If a gantry's lifting ram overruns, blocks on its two flat sides must hit rubber buffers on the guide housing. There are two blocks at each end of the ram, and we need 48 a year.

Datum is the ram's axis. The flat side lies 72 mm out and is 197 mm wide between raised edges. Behind it is a pad with three M12 threads in a level row, 50 mm apart, the middle one on the centre line. The buffer is 40 mm across, centred 111 mm out on the same centre line, and pushes along the ram.

At full drive force plus the ram's weight, each block takes 14.3 kN. The upper pair can be fitted only once the ram is in its guides.

The block must cover the whole buffer, which ends 111 + 20 = 131 mm from the axis. Starting at 72 mm and standing out 60 mm, it reaches 132 mm.

It is screwed on, because the ram couldn't enter its guides with the upper pair in place. The push acts 39 mm from the ram's side and tips the block about its edge. With the block 50 mm high and the screws at half height, they hold 14.3 x 39 / 25 = 22 kN, or 7.4 kN for each M12.

A length of 150 mm takes the three screws and lies freely between the raised edges. I saw it from S235 bar and drill it through at 13.5 mm. It is the same either way up, so all blocks are alike. Zinc plating protects it.

The part in build123d (millimetres):

```python
"""Ram stop. Its back, z = 0, lies on the ram's flat side, 72 mm from the ram's axis; z points away from the ram, and y runs along it."""

from build123d import *

CLEAR = {3: 3.4, 4: 4.5, 5: 5.5, 6: 6.6, 8: 9, 10: 11, 12: 13.5, 16: 17.5, 20: 22, 24: 26}
RAM_STOP = (150, 50, 60)
RAM_STOP_SCREWS = [(-50, 0), (0, 0), (50, 0)]
ON, UNDER = (Align.CENTER, Align.CENTER, Align.MIN), (Align.CENTER, Align.CENTER, Align.MAX)


def top(z):
    return Plane.XY.offset(z)


def holes(d, points, plane, depth):
    """Holes from a plane into the piece that is being built."""
    with Locations(plane), Locations(*points):
        Cylinder(d / 2, depth, align=UNDER, mode=Mode.SUBTRACT)


def plate(size, *drillings, align=ON):
    """A rectangular plate on z = 0 with through holes: (diameter, places), ..."""
    with BuildPart() as piece:
        Box(*size, align=align)
        for d, points in drillings:
            holes(d, points, top(size[2]), size[2])
    return piece.part


result = plate(RAM_STOP, (CLEAR[12], RAM_STOP_SCREWS))
```
